Each of the two long links of a robot arm starts with this piece, which takes the turning output of a joint and holds a tube at right angles to the joint's axis; the worst of the two sees 229 N m at peak, outdoors. With z = 0 on the output hub's end face and z pointing into the joint, the hub is 50 in diameter and has six M5 threads and three 5 mm dowels, standing out 6, on a 38 circle; the joint's fixed nose, 86 in diameter, begins at z = 4, and its 96 drum at z = 35. The tube is 50 outside and 45.5 inside at its end, lies on z = 5 and starts 62 from the joint's axis. A bundle of wires comes out of the hub's centre and must turn into the tube without showing, and 80 pieces are needed a year.

Wires that leave along one axis and must enter a tube across it need a room to turn in, and that decides the shape. Behind a 6 mm web lies a chamber 80 wide and 15 deep, with a 22 mm slot that leads out and breaks into the tube's bore. It is open at the back for threading the wires and has four M4 threads for a lid.

The torque passes through the three dowels: 229 / (3 × 0.019) = 4.0 kN each, or 134 MPa on the 6 mm web, which 6061-T6 stands. The web is sunk 3 mm over the hub to centre it. In front, a skirt with a 4 mm wall runs over the fixed nose with 1 mm of room and stops 1 mm before the drum, so dirt finds only a narrow gap.

The tube slides on a 25 mm spigot, 45.45 over a 32 bore, with six radial M5 threads. At peak it bends to about 43 MPa across the screw holes. It is milled from the solid in three set-ups.

CAD program (build123d, mm):

```python
"""Arm root."""

import math
from types import SimpleNamespace
from build123d import *

def polar(radius, angle):
    return radius * math.cos(math.radians(angle)), radius * math.sin(math.radians(angle))


TUBE_D = 50
TUBE_SEAT = 45.5
SPIGOT_L = 25
SPIGOT_BORE = 32
SPIGOT_SCREW = 12
SLED_PCD = 38.4
SPIGOT_D = TUBE_SEAT - 0.05
ROOT_NECK = 62
ROOT_TUBE = 5
ROOT_BACK = -21
ROOT_WEB = -6
ROOT_SKIRT = 34
BEARINGS = {"6701": (12, 18, 4), "6800": (10, 19, 5), "6802": (15, 24, 5), "6804": (20, 32, 7), "6805": (25, 37, 7), "6810": (50, 65, 7), "MR128": (8, 12, 3.5)}
GREASE_WALL = 1.5  # between reducer and motor
CAP_LAND = 1.5


def joint_sizes(**sizes):
    """The sizes of one strain wave joint. Its z runs from the hub's face to the rear."""
    j = SimpleNamespace(**sizes)
    j.pilot, j.rear = BEARINGS[j.pilot_name], BEARINGS[j.rear_name]
    j.bearing_end = j.hub_t + j.bearing[2]
    j.cap_end = j.hub_t + 2
    j.land = round(j.bearing[0] + 0.32 * (j.bearing[1] - j.bearing[0]))
    j.thread, j.nut_end = j.bearing[0] - 1, j.flex_z - 0.3
    j.spline_end = j.spline_z + j.spline_t
    j.face, j.wall_end = j.spline_end - 2, j.spline_end + GREASE_WALL
    j.wave_hub, j.wall_seal_z = j.wall_seal[0], j.spline_end + 0.5
    j.through_spline = j.bolt_pcd == j.spline_pcd  # else the circular spline has screws of its own
    j.gasket_room = j.nose - 2 * CAP_LAND * j.through_spline
    j.brake_pilot = j.rear[1] + 4
    j.washer_end = j.flex_z + 2 * j.flex_t
    j.pilot_z = j.washer_end + j.boss_screw[0] + 1
    j.stack_z = j.spline_z + j.wave_t + 2
    j.stack_end = j.stack_z + j.stack
    j.plate_z = j.stack_end + 6
    j.brake_z = j.plate_z + 4.5
    j.encoder_z = j.brake_z + j.brake_t
    j.end = j.encoder_z + 7
    j.lead_r = j.brake_d / 2 + 4
    j.brake_socket, j.encoder_socket = ((plug, (*polar(j.brake_d / 2, j.lead_angle), z), (*polar(1, j.lead_angle), 0), (*polar(1, j.lead_angle + 90), 0)) for plug, z in (("JST GH 2", j.brake_z + 7.5), ("JST GH 4", j.encoder_z + 3.3)))
    return j


LARGE = dict(drum=96, nose=86, step=35, hub_d=50, hub_t=12, link_pcd=38, link_screw=5, dowel=(5, 12), bearing=(40, 65, 10), seal=(50, 60, 5), cap_z=4, screw=4, boss_screw=(6, 20), screws=8,
             flex_z=26, flex_t=4.5, cup=63.5, boss=40, boss_bore=20, boss_pcd=30, spline=85, spline_pcd=75, bolt_pcd=75, bolts=12, spline_z=48, spline_t=10, wave_t=15, wave_bore=22,
             tube=12, tube_bore=9, pilot_name="6701", rear_name="6804", stator=60, gap=43, rotor_bore=33, room=80, plate_pcd=74, brake_d=56, brake_t=13, brake_pcd=48, brake_bore=18, lead_angle=-35,
             wall_seal=(30, 37, 4))
ELBOW = joint_sizes(**LARGE, stack=16, back=123, ratio=160)  # the joints of both links have this hub and nose
RECESS = 3  # how far a hub enters its link
PITCH = {2.5: 0.45, 3: 0.5, 4: 0.7, 5: 0.8, 6: 1, 8: 1.25, 10: 1.5}
CLEAR = {2.5: 2.9, 3: 3.4, 4: 4.5, 5: 5.5, 6: 6.6, 8: 9}
CX, CY, CZ = Vector(1, 0, 0), Vector(0, 1, 0), Vector(0, 0, 1)
HIGH = (Align.CENTER, Align.CENTER, Align.MAX)


def ring_of(pcd, count, start=0):
    return [polar(pcd / 2, start + 360 * k / count) for k in range(count)]


def level(points, z, at=(0, 0)):
    return [(at[0] + x, at[1] + y, z) for x, y in points]


def section(*corners):
    """The half section of a turned piece, from corners (diameter, z) or (diameter, z, chamfer)."""
    spots, points = [Vector(c[0] / 2, 0, c[1]) for c in corners], []
    for k, (corner, p) in enumerate(zip(corners, spots)):
        neighbours = spots[k - 1], spots[(k + 1) % len(spots)]
        points += [p + (q - p).normalized() * corner[2] for q in neighbours] if len(corner) > 2 else [p]
    return Face(Wire.make_polygon(points))


def outline(corners):
    """A flat shape from corners (x, y) or (x, y, radius)."""
    spots, legs = [Vector(*c[:2]) for c in corners], []
    for k, (corner, p) in enumerate(zip(corners, spots)):
        back, on = (spots[k - 1] - p).normalized(), (spots[(k + 1) % len(spots)] - p).normalized()
        radius, half = corner[2] if len(corner) > 2 else 0, math.acos(back.dot(on)) / 2
        legs.append([p + back * radius / math.tan(half), p + (back + on).normalized() * radius * (1 / math.sin(half) - 1), p + on * radius / math.tan(half)] if radius else [p])
    edges = []
    for leg, following in zip(legs, legs[1:] + legs[:1]):
        edges += [Edge.make_three_point_arc(*leg)] if len(leg) > 1 else []
        edges += [Edge.make_line(leg[-1], following[0])] if (leg[-1] - following[0]).length > 1e-6 else []
    face = Face(Wire(edges))
    return face if face.normal_at().Z > 0 else -face


def oblong(x0, x1, y0, y1, radius=0):
    return outline([(x0, y0, radius), (x1, y0, radius), (x1, y1, radius), (x0, y1, radius)])


def raise_up(shape, z0, z1, mode=Mode.ADD, plane=Plane.XY):
    extrude(plane.offset(z0) * shape, z1 - z0, dir=plane.z_dir, mode=mode)


def mouths(points, into):
    return [Location(Plane(p, z_dir=-into)) for p in points]


def drill(points, into, diameter, depth):
    with Locations(*mouths(points, into)):
        Cylinder(diameter / 2, depth, align=HIGH, mode=Mode.SUBTRACT)


def tap(points, into, size, depth, lead=0.5):
    """Blind tapped holes: the tap's lead goes on, and the drill three pitches or more."""
    drill(points, into, size, depth + lead)
    drill(points, into, size - PITCH[size], depth + max(3 * PITCH[size], lead + 1.6 * PITCH[size]))


def seat(point, into, diameter, depth, lead_in=0.5):
    """A fitting bore with its lead-in."""
    with Locations(*mouths([point], into)):
        Cylinder(diameter / 2, depth, align=HIGH, mode=Mode.SUBTRACT)
        Cone(diameter / 2, diameter / 2 + lead_in, lead_in, align=HIGH, mode=Mode.SUBTRACT)


def spokes(frame, diameter, z, count=6):
    """Mouth and direction of radial holes about a frame's z."""
    return [((frame * Pos(x, y, z)).position, (frame * Pos(-x, -y)).position.sub(frame.position).normalized()) for x, y in ring_of(diameter, count)]


def link_holes(j):
    return ring_of(j.link_pcd, 6, 30)


def dowel_holes(j):
    return ring_of(j.link_pcd, 3)


def link_face(j, web):
    """Where a link takes a joint's hub."""
    seat((0, 0, RECESS), -CZ, j.hub_d, RECESS)
    drill([(0, 0, 0)], -CZ, j.boss_bore + 2, web)
    drill(level(link_holes(j), 0), -CZ, CLEAR[j.link_screw], web)
    drill(level(dowel_holes(j), 0), -CZ, j.dowel[0] + 0.05, web)


def along_x(x, y, z):
    return Location(Plane((x, y, z), x_dir=CY, z_dir=CX))


ROOT_SPIGOT = along_x(ROOT_NECK, 0, ROOT_TUBE)
ROOT_BORE = ROOT_NECK - ELBOW.drum / 2
COVER_PCD = (ELBOW.drum + ELBOW.room) / 2


def root_outline():
    neck = TUBE_D / 2 + 1.5
    with BuildSketch() as plan:
        Circle(ELBOW.drum / 2)
        add(oblong(0, ROOT_NECK, -neck, neck))
        fillet(plan.vertices().filter_by(lambda v: 0 < v.X < ROOT_NECK), 9)
    return plan.face()


def root_body():
    """The start of upper arm and forearm: a skirt over the joint's nose, and a room in which the cables turn into the tube."""
    with BuildPart() as root:
        raise_up(root_outline(), ROOT_BACK, ROOT_SKIRT)
        drill([(0, 0, ROOT_SKIRT)], -CZ, ELBOW.nose + 2, ROOT_SKIRT - RECESS)
        with BuildSketch(Plane.XY.offset(ROOT_BACK)) as room:
            Circle(ELBOW.room / 2)
            add(oblong(0, ROOT_NECK - 4, -11, 11, 6))
        extrude(amount=ROOT_WEB - ROOT_BACK, mode=Mode.SUBTRACT)
        link_face(ELBOW, -ROOT_WEB)
        tap(level(ring_of(COVER_PCD, 4, 45), ROOT_BACK), CZ, 4, 7)
    return root.part


body = root_body()
frame = ROOT_SPIGOT
depth = ROOT_BORE
sled = False

inward = frame.position - (frame * Pos(0, 0, 1)).position
with BuildPart() as piece:
    add(body)
    add(frame * Solid.revolve(section((0, 0), (SPIGOT_D, 0), (SPIGOT_D, SPIGOT_L, 0.8), (0, SPIGOT_L)), 360, Axis.Z))
    drill([(frame * Pos(0, 0, SPIGOT_L)).position], inward, SPIGOT_BORE, SPIGOT_L + depth)
    for mouth, into in spokes(frame, SPIGOT_D, SPIGOT_SCREW):
        drill([mouth], into, 5, 8)
    if sled:
        tap([(frame * Pos(x, y, SPIGOT_L)).position for x, y in ring_of(SLED_PCD, 2, 90)], inward, 3, 7)

result = piece.part
```
